- Keeps a vehicle's battery down on the chassis floor, over kerbs and in a van.
- Battery: 330 long, 172 wide, 190 mm high, 11.5 kg. Angles already hold its long sides.
- Terminal posts on top: 18 mm across, 135 mm to each side of the middle along the length and 50 mm off the centre line.
- Foam pads 20 mm wide and 6 mm thick go between; they work best squeezed by about a third.
- Floor: M5 threads 181 mm from the battery's middle along its length, 15 mm to each side of the centre line, at both ends.
- Worst load: the battery's whole weight, 113 N, upward.
- The battery is changed from time to time. Ten needed a year.

A bridge over the battery's length reaches all four threads with one piece. It is 2 mm 5052 sheet, laser cut and folded four times, feet first.

The width of 60 mm passes the terminal posts with 11 mm to spare. The legs stand 0.2 mm off the battery's ends, so they also locate it lengthwise. Under the top there are 4.2 mm of room, which squeezes the 6 mm foam by 30 %.

The pads sit near the legs, 152 mm from the middle, to keep the lever short. Each end then takes 57 N at 14 mm, or 0.8 N m. On a section of 60 x 2 mm that is 20 MPa, far below what the sheet bears. With the load in the middle of the span it would be many times more. The feet reach outward, so all four screws are driven from above with the battery in place.

The part in CadQuery (millimetres):

```python
"""Battery strap. Draws the battery down on the chassis floor through two foam pads."""

import cadquery as cq

BOTH = (-1, 1)
CLEAR = {2: 2.4, 3: 3.4, 4: 4.5, 5: 5.5, 6: 6.6}
PANEL = 2
BATTERY_SIZE = (330, 172, 190)
STRAP_W, STRAP_FOOT = 60, 26
STRAP_GAP = 4.2

STRAP_HOLES = [(s * (BATTERY_SIZE[0] / 2 + 16), y) for y in (-15, 15) for s in BOTH]

t, half, top = PANEL, BATTERY_SIZE[0] / 2 + PANEL + 0.2, BATTERY_SIZE[2] + STRAP_GAP + PANEL
foot_end = half - t + STRAP_FOOT

strap = (
    cq.Workplane("XZ")
    .moveTo(0, top)
    .lineTo(half - 2 * t, top)
    .tangentArcPoint((half, top - 2 * t), relative=False)
    .lineTo(half, 2 * t)
    .tangentArcPoint((half + t, t), relative=False)
    .lineTo(foot_end, t)
    .lineTo(foot_end, 0)
    .lineTo(half + t, 0)
    .tangentArcPoint((half - t, 2 * t), relative=False)
    .lineTo(half - t, top - 2 * t)
    .tangentArcPoint((half - 2 * t, top - t), relative=False)
    .lineTo(0, top - t)
    .close()
    .extrude(STRAP_W / 2, both=True)
    .mirror("YZ", union=True)
)

holes = cq.Workplane("XY").pushPoints(STRAP_HOLES).circle(CLEAR[5] / 2).extrude(t)

result = strap.cut(holes)
```
